- Turns a position sensor's shaft from a motor shaft that isn't quite in line with it, without angular play that would spoil the reading.
- Motor shaft: end face 25 mm across, with a slot 4 wide and 4.5 deep; centre hole of 5 mm, 13 deep.
- Sensor shaft: head 26 mm across, with the same size of slot at right angles to the first.
- The two end faces stand 3.7 mm apart, ±0.25 from one motor to the next.
- Load: drag of two small bearings, at 2,000 rpm and about 100 °C, greased.
- It must stay on the motor shaft while the sensor is off.
- 3,000 a year.

A disc with a tongue on each side, the two crossed, lets the shafts run out of line and still turns them one to one. PPS with 40 % glass stands 100 °C and slides well on steel with grease.

Moulding alone can't hold the fit, so the tongues are moulded with 0.2 mm of stock on each flank and milled to their measured slots, nominally 3.99 mm wide. The price is that a new sensor needs a newly fitted slider.

The disc is 2.5 mm thick, which leaves 0.6 mm at each face, twice the ±0.25. The tongues are 4.2 mm high, so they can't touch the bottom of a 4.5 mm slot. A lead-in of 0.7 mm helps them find it.

A loose 3.8 mm peg, 9.5 mm long, hangs in the motor shaft's centre hole and keeps the slider there while the shaft lies level or its sensor end is up. The peg doesn't grip: with that end down, the slider can drop out as the sensor comes off, which misses the need. So the motor must first be laid level, or stood with that end up.

CAD program (FreeCAD, mm):

```python
"""Oldham slider. One tongue slides in the motor shaft's slot, the other across it in the sensor shaft's. Drawn as milled; tongue(TONGUE_STOCK) gives a tongue as moulded, with stock on its flanks.
The peg hangs loose in the motor shaft's centre hole, and keeps the slider there while the sensor is off, unless that end of the shaft faces down."""

import math
import FreeCAD as App
import Part
from FreeCAD import Vector

CLOSE_PLAY = 0.01
SLIDER_D = 26
SLIDER_T = 2.5
TONGUE_L, TONGUE_H, TONGUE_STOCK, PEG_D, PEG_L = 24, 4.2, 0.2, 3.8, 9.5
DRIVE_SLOT_W = 4
DRIVE_LEAD = 0.7
TONGUE_W = DRIVE_SLOT_W - CLOSE_PLAY  # each tongue is milled to its measured slot, with 0.01 to 0.015 of play, and greased; warm, it grows to fill the slot


def tan(degrees):
    return math.tan(math.radians(degrees))


def boss(diameter, start, end, draft):
    """A round boss or core pin, of that diameter at z = start, narrowing toward z = end."""
    length = abs(end - start)
    return Part.makeCone(diameter / 2, diameter / 2 - length * tan(draft), length, Vector(0, 0, start), Vector(0, 0, end - start))


def rounded_rectangle(length, width, radius, z):
    """A wire at height z, centred on the z axis."""
    x, y = length / 2 - radius, width / 2 - radius
    centres = [(x, y), (-x, y), (-x, -y), (x, -y)]
    arcs = [Part.makeCircle(radius, Vector(cx, cy, z), Vector(0, 0, 1), 90 * i, 90 * (i + 1)) for i, (cx, cy) in enumerate(centres)]
    edges = []
    for arc, following in zip(arcs, arcs[1:] + arcs[:1]):
        edges += [arc, Part.makeLine(arc.Vertexes[-1].Point, following.Vertexes[0].Point)]
    return Part.Wire(edges)


def tongue(stock):
    """It stands on z = 0 and lies along x; its tip has a lead-in on each flank."""
    side, tip = TONGUE_W / 2 + stock, TONGUE_W / 2 - DRIVE_LEAD
    half = [(side, 0), (side, TONGUE_H - (side - tip)), (tip, TONGUE_H)]
    corners = half + [(-y, z) for y, z in half[::-1]]
    profile = Part.makePolygon([Vector(-TONGUE_L, y, z) for y, z in corners + corners[:1]])
    bar = Part.Face(profile).extrude(Vector(2 * TONGUE_L, 0, 0))

    width = TONGUE_W + 2 * TONGUE_STOCK + 0.02
    inset = TONGUE_H * tan(1)
    ends = Part.makeLoft([
        rounded_rectangle(TONGUE_L, width, 1, 0),
        rounded_rectangle(TONGUE_L - 2 * inset, width - 2 * inset, 1 - inset, TONGUE_H),
    ], True, True)
    return bar.common(ends)


stock = 0

slider = Part.makeCylinder(SLIDER_D / 2, SLIDER_T)
upper = tongue(stock).translated(Vector(0, 0, SLIDER_T))
lower = tongue(stock).rotated(Vector(0, 0, 0), Vector(1, 0, 0), 180).rotated(Vector(0, 0, 0), Vector(0, 0, 1), 90)
slider = slider.fuse(upper).fuse(lower).fuse(boss(PEG_D, 0, -PEG_L, 1))

result = slider.removeSplitter()
Part.show(result)
```
